- Part of the core of a bonded steel sandwich board: holds the two skins 51 apart and carries shear between them.
- Datum: midway between two flat steel strips, each 0.25 thick and 550 long, standing on edge with centres 25 apart. The part is glued to both, and to both skins, with 0.1 of epoxy everywhere.
- On the datum line, 22 plastic cups hang from one skin at 25 pitch, the first 12.5 from the end. Each is 9.7 across and 20 deep. Their flanges, in line, are 12 wide and reach 1.6 below the skin.
- Shear from one flat strip to the next: 750 N over the whole length.
- Dry and closed in.
- 10,200 a year.

The part has to weave between cups at 25 pitch and touch both neighbours. A foil in half hexagons does this: a crest on one side at one cup, on the other side at the next. Every cup stands in its own half cell, about 6 clear of the foil.

The wave is 24.3 high at mid-foil, 24.55 outside. That leaves 0.1 of glue a side in the 24.75 between the flat strips. Crests 14 long, with R2 bends, give about 11 of flat to bond. The height is 51 - 0.2 = 50.8.

Both edges are notched 13 wide and 2 deep for the flange. With both alike, the strip may go in either way up. Between the notches 46.8 remains, so 21 flanks of 0.25 carry 750 N at about 3 N/mm².

It's galvanised DX51D coil, notched, sheared and formed in a press tool, which these numbers repay. Phosphating keys it for the epoxy.

The model, in build123d:

```python
"""Corrugated strip. Both edges are notched, as every second strip is turned over; the lower notches vent the cells."""

from build123d import *

WIDTH = 600
BOARD_T = 58
TOP_T, BOTTOM_T = 4, 3
GRID = 25
ROWS = WIDTH // GRID
CORE_H = BOARD_T - TOP_T - BOTTOM_T
FOIL_T = 0.25
BOND_LINE, CREST_BOND = 0.1, 0.1  # epoxy at the skins and between the strips, gauged by glass beads
STRIP_H = CORE_H - 2 * BOND_LINE
CELLS = ROWS - 2
CORE_W = CELLS * GRID
CREST, WAVE_R = 14, 2
WAVE_H = GRID - 2 * (FOIL_T + CREST_BOND)  # from crest to crest, in the middle of the foil
FLANGE = 12
CHANNEL, CHANNEL_DEPTH = FLANGE + 1, 2  # clears the flange, so that the strip is bonded to the skin itself
HANGING = (Align.CENTER, Align.CENTER, Align.MAX)


def corrugation(length, height):
    """Foil on edge along x, in half hexagons that open to either side in turn."""
    bends = [((k + 0.5 - CELLS / 2) * GRID + side * CREST / 2, (-1) ** k * WAVE_H / 2) for k in range(CELLS) for side in (-1, 1)]
    with BuildPart() as wave:
        with BuildSketch():
            with BuildLine():
                FilletPolyline((-length / 2, WAVE_H / 2), *bends[1:-1], (length / 2, -WAVE_H / 2), radius=WAVE_R)
            trace(line_width=FOIL_T)
        extrude(amount=height / 2, both=True)
    return wave.part


with BuildPart() as strip:
    add(corrugation(CORE_W, STRIP_H))
    with Locations(Rot(), Rot(Y=180)), Locations((0, 0, STRIP_H / 2)):
        Box(CORE_W, CHANNEL, CHANNEL_DEPTH, align=HANGING, mode=Mode.SUBTRACT)

result = strip.part
```
